We need the long edge member for one side of a lift table's base, 300 a year. It is welded on the floor plate, 870 x 1,678 x 6 mm, and fits between end plates that rise 60 mm above the floor's top.

Measure from the table's centre plane, the floor's mid-length and its top face. A steel roller, 52 mm in diameter, runs on the floor with its outer face at 425 mm and its axle between 396 and 772 mm along. The member must stop it rising more than 5 mm; the uplift is 1.5 kN. The roller's pin has a 38 mm head and goes in from outside, 527 mm along and 26 mm up. Loose 19.7 mm service pins stand upright at 419 mm across, 645 mm either way along. At one of these places a 28 mm guide is welded on top, and the pin there pushes lengthwise with 11 kN. Indoor use, some splashing.

The member has to close the side, hold the roller down and locate the pins. One sawn length of 60 x 30 x 5 angle in S235 does all three. The long leg stands on the floor and the short one points inward as a lip.

The lip's underside is 55 mm above the floor, 3 mm over the roller. If the 1.5 kN bears right at the lip's edge, 25 mm from the upright leg, a 50 mm strip sees about 180 MPa, below yield. The upright's inner face stands 5 mm outside the roller, which leaves room for the floor weld. The service pins, which stand on the floor, pass only 1.15 mm from that face, so the inside weld must stop 15 mm short of each pin's centre on both sides. The 30 mm lip also seats the 28 mm guide.

The lip has two 20 mm holes for the service pins; 11 kN on its 5 mm edge gives 112 MPa. A 40 mm hole in the upright passes the roller pin's head. All three are drilled after welding, so that distortion does not move them.

CAD program (CadQuery, mm):

```python
"""Side rim, drawn upside down.

z runs down from the lip's top face, 60 mm above the floor; x runs inward from
the upright's outer face, 435 mm from the table's centre plane; y = 0 is the
floor's mid-length, and the rollers' end is at -y.
"""

import math
import cadquery as cq

BASE_W, BASE_L, FLOOR_T = 870, 1690, 6
RIM_H, LIP_W, RIM_T, END_T = 60, 30, 5, 6
SERVICE_X = 419
SERVICE_Y = 645
SERVICE_D = 20
FLOOR_L = BASE_L - 2 * END_T
RIM_TOP = FLOOR_T + RIM_H
DECK_T = 5
HEIGHT = 940
TRACK_T = 7
ARM_L = 1570
HINGE_Y = -780
ROLLER_D = 52
ROLLER_RECESS = (40, 5)
AXLE_Z = FLOOR_T + ROLLER_D / 2
AXLE_DROP = DECK_T + TRACK_T + ROLLER_D / 2


def arm_angle(height):
    return math.degrees(math.asin((height - AXLE_DROP - AXLE_Z) / ARM_L))


def roller_y(height):
    return HINGE_Y + ARM_L * math.cos(math.radians(arm_angle(height)))


SIDES = (-1, 1)


def rim_holes(hand):
    """For the service pins, and one through which the roller's pin goes in"""
    service = (
        cq.Workplane("XY")
        .pushPoints([(BASE_W / 2 - SERVICE_X, s * SERVICE_Y) for s in SIDES])
        .circle(SERVICE_D / 2)
        .extrude(RIM_T + 2)
    )
    roller = (
        cq.Workplane("YZ")
        .center(hand * round(roller_y(HEIGHT)), RIM_TOP - AXLE_Z)
        .circle(ROLLER_RECESS[0] / 2)
        .extrude(RIM_T + 2)
    )
    return service, roller


service_holes, roller_hole = rim_holes(-1)

rim = (
    cq.Workplane("XZ")
    .polyline([(0, 0), (LIP_W, 0), (LIP_W, RIM_T), (RIM_T, RIM_T), (RIM_T, RIM_H), (0, RIM_H)])
    .close()
    .extrude(FLOOR_L / 2, both=True)
    .cut(service_holes)
    .cut(roller_hole)
)

result = rim
```
